- Keeps a tank's screw cap from being lost in the field.
- Datum: centre of a boss on the cap's top; y outward, z up.
- On the boss a plug has a collar, 10.4 mm across and 1.8 mm high, under a 24 mm flange. The cap must turn freely while the tether stays put.
- The cap is 126 mm across. Its top is at z −3 mm, its lower edge at z −27 mm.
- Fixed end: an M3 screw, level and square to y, at y 66.4, z −50.1 mm, between ears 16 mm apart.
- The cap rises about 21 mm over four and a quarter turns before it is free.
- Opened many times a day, with gloves; pesticides, sunlight.
- 300 a year.

Constant bending and chemicals point to polypropylene. Sunlight turns the plain grade brittle within months, so the sheet must be a black, UV-stabilised one. A strap 14 mm wide and 1.5 mm thick is laser cut from sheet, then bent and curled hot over a form, so it needs no mould.

The eye has an 11 mm hole and is 22 mm across, so it stays under the plug's flange. With 0.3 mm of height to spare, the cap turns under it.

Length is the main question. With the cap at the end of its thread, the way over its rim and down to the screw is about 131 mm. The strap measures about 150 mm, so it never pulls the cap askew.

That slack stands as a bow. The strap climbs at 35°, turns over at 20 mm radius, 24 mm above the eye, and comes down at least 9 mm outside the cap. A gloved finger, some 20 mm thick, does not fit in there; the hand takes the cap on either side of the strap, which covers only 14 mm of the rim. Its end curls 270° round the M3 screw and hinges there.

The part in build123d (millimetres):

```python
"""Tether. Its eye lies on the cap's boss at the origin, and outward is -y here, not +y as in the brief. It bows over the rim and curls round the screw between the ears. The bow is the slack that lets the cap rise off its thread."""

import math
from build123d import *

DECK_TOP = 298
NECK_TOP = 347
CAP_WALL = 2.5
SEAL_T = 1.6
BAND_H = 12
STRAP_W = 14
STRAP_T = 1.5
STRAP_OUT = 68
STRAP_BEND = 12
STRAP_KNEE, STRAP_CLIMB, STRAP_BOW, STRAP_LEAN = 18, 35, 20, 10  # where the tether leaves the cap and how steeply, its bow's radius, and the slant of its way down
STRAP_CURL = 1.6
CURL_ANGLE = 270
BASE = (Align.CENTER, Align.CENTER, Align.MIN)


def polar(radius, angle):
    return radius * math.cos(math.radians(angle)), radius * math.sin(math.radians(angle))


VENT_BOSS = 3
BAND_SCREW = (STRAP_CURL - STRAP_OUT, BAND_H / 2)
CAP_Z = NECK_TOP + SEAL_T
STRAP_RISE = CAP_Z + CAP_WALL + VENT_BOSS - DECK_TOP - BAND_SCREW[1]
STRAP_EYE, STRAP_HOLE = 11, 11


def strap_line():
    """The tether's middle line in y and z: its curl, and the way from its eye to there."""
    middle = STRAP_T / 2
    with BuildLine() as path:
        curl = CenterArc((BAND_SCREW[0], -STRAP_RISE), STRAP_CURL + middle, 180 + STRAP_LEAN, CURL_ANGLE)
        knee = (-STRAP_KNEE, middle)
        peak = Axis(knee, polar(1, 180 - STRAP_CLIMB)).intersect(Axis(curl @ 0, polar(1, 90 + STRAP_LEAN)))
        FilletPolyline((0, middle), knee, peak, curl @ 0, radius=(STRAP_BEND + middle, STRAP_BOW + middle))
    return path.edges()


line = strap_line()
with BuildPart() as part:
    with BuildSketch(Plane.YZ):
        trace(line, STRAP_T)
    extrude(amount=STRAP_W / 2, both=True)
    Cylinder(STRAP_EYE, STRAP_T, align=BASE)
    Cylinder(STRAP_HOLE / 2, STRAP_T, align=BASE, mode=Mode.SUBTRACT)

result = part.part
```
